A machine cabinet has a door opening 470 mm wide between two posts of 40 mm square section, and this rail closes it below and, turned over, above, with its front face flush with the posts. Measured from the rail's left end and front face, the two door hinge axes stand upright at 12.5 and 457.5 mm along and 9.5 mm back, and each hinge pin ends in an M5 thread 6 mm long that the rail must hold on the side facing the opening. The upper rail also bears the machine's top, at worst 1,000 N at mid-span, in a dry workshop; 240 rails are needed a year.

The rail has to bridge 470 mm, lie flush with 40 mm posts and hold two threads. Square tube of 40 x 40 x 2 mm in S235 does the first two with a saw cut, and it welds directly to the posts. The threads take a pad of flat bar, welded inside the tube at each end.

Taken as simply supported, 1,000 N at mid-span gives 1,000 x 470 / 4 = 117,500 N mm. On a section modulus of about 3,540 mm³ that is 33 MPa, with a sag of 0.15 mm.

A 2 mm wall would give an M5 thread only two and a half turns. A blind rivet nut would do no better: once set, its own thread starts only about 4 mm in, behind the wall and the fold that grips it, so the pins' 6 mm thread would catch about 2 mm. Behind each hole there is therefore a pad of 12 x 5 mm flat bar in S235, 20 mm long, and M5 is tapped through wall and pad together, 7 mm in all. That takes the pins' whole thread, about seven turns. The pads go in through the tube's open ends before the rail is welded to the posts. Each stops 2.5 mm short of the end, which leaves room for a weld across it, and a tightened pin draws it against the wall. The holes lie 12.5 mm from each end, so the rail is the same from either end. Rolled over end for end, it puts its holes over the upper hinge pins, and one part serves both places. A drilling jig keeps the hinge axes in line.

The model, in build123d:

```python
"""Door rail, as it lies below the doors. The origin is the middle of its left end, so its front face is at y = -20."""

from collections import namedtuple
from functools import cache
from build123d import *

Size = namedtuple("Size", "x0 x1 y0 y1 z0 z1")
DOWN = (0, 0, -1)
RIGHT = (1, 0, 0)
CUT = Mode.SUBTRACT


def barrel(at, way, d, length, mode=Mode.ADD):
    with Locations(Plane(at, z_dir=way)):
        Cylinder(d / 2, length, align=(Align.CENTER, Align.CENTER, Align.MIN), mode=mode)


def hole(at, way, d, length):
    barrel(at, way, d, length, CUT)


def sketch(corners, plane=Plane.XY):
    """A closed outline through (u, v) or (u, v, radius) corners."""
    with BuildSketch() as outline:
        Polygon(*[c[:2] for c in corners], align=None)
        for u, v, radius in [c for c in corners if len(c) > 2 and c[2]]:
            fillet(outline.vertices().sort_by_distance((u, v, 0))[0], radius)
    return plane * outline.sketch


def along_x(corners, x0, x1, mode=Mode.ADD):
    extrude(sketch(corners, Plane.YZ.offset(x0)), x1 - x0, dir=RIGHT, mode=mode)


def rectangle(u0, u1, v0, v1, radius=0):
    return [(u0, v0, radius), (u1, v0, radius), (u1, v1, radius), (u0, v1, radius)]


TUBE, TUBE_WALL, TUBE_RADIUS = 40, 2, 3
LENGTH, DEPTH, STAND_LENGTH = 985, 450, 435
FRAME_Z = 125
CABINET_Z = 680
TOP_T = 3
CABINET_RAIL = LENGTH - STAND_LENGTH - 2 * TUBE
OPENING = Size(STAND_LENGTH + TUBE, LENGTH - TUBE, TUBE, DEPTH - TUBE, FRAME_Z + TUBE, CABINET_Z - TOP_T - TUBE)
DOOR_GAP = 2.5
PIN_IN = 10
PIN_Y = 9.5
PIN_THREAD = 5  # M5, tapped through wall and pad together
PAD_LENGTH, PAD_WIDTH, PAD_T = 20, 12, 5  # flat bar, welded inside the tube
HINGE_X = (OPENING.x0 + DOOR_GAP + PIN_IN, OPENING.x1 - DOOR_GAP - PIN_IN)


def square_tube(length):
    """Along x from the origin."""
    along_x(rectangle(-TUBE / 2, TUBE / 2, -TUBE / 2, TUBE / 2, TUBE_RADIUS), 0, length)
    inner = TUBE / 2 - TUBE_WALL
    along_x(rectangle(-inner, inner, -inner, inner, TUBE_RADIUS - TUBE_WALL), 0, length, CUT)


@cache
def make_door_rail():
    with BuildPart() as rail:
        square_tube(CABINET_RAIL)
        inner, y = TUBE / 2 - TUBE_WALL, PIN_Y - TUBE / 2
        for x in HINGE_X:
            middle = x - OPENING.x0
            along_x(rectangle(y - PAD_WIDTH / 2, y + PAD_WIDTH / 2, inner - PAD_T, inner), middle - PAD_LENGTH / 2, middle + PAD_LENGTH / 2)
            hole((middle, y, TUBE / 2), DOWN, PIN_THREAD, TUBE_WALL + PAD_T)
    return rail.part


result = make_door_rail()
```
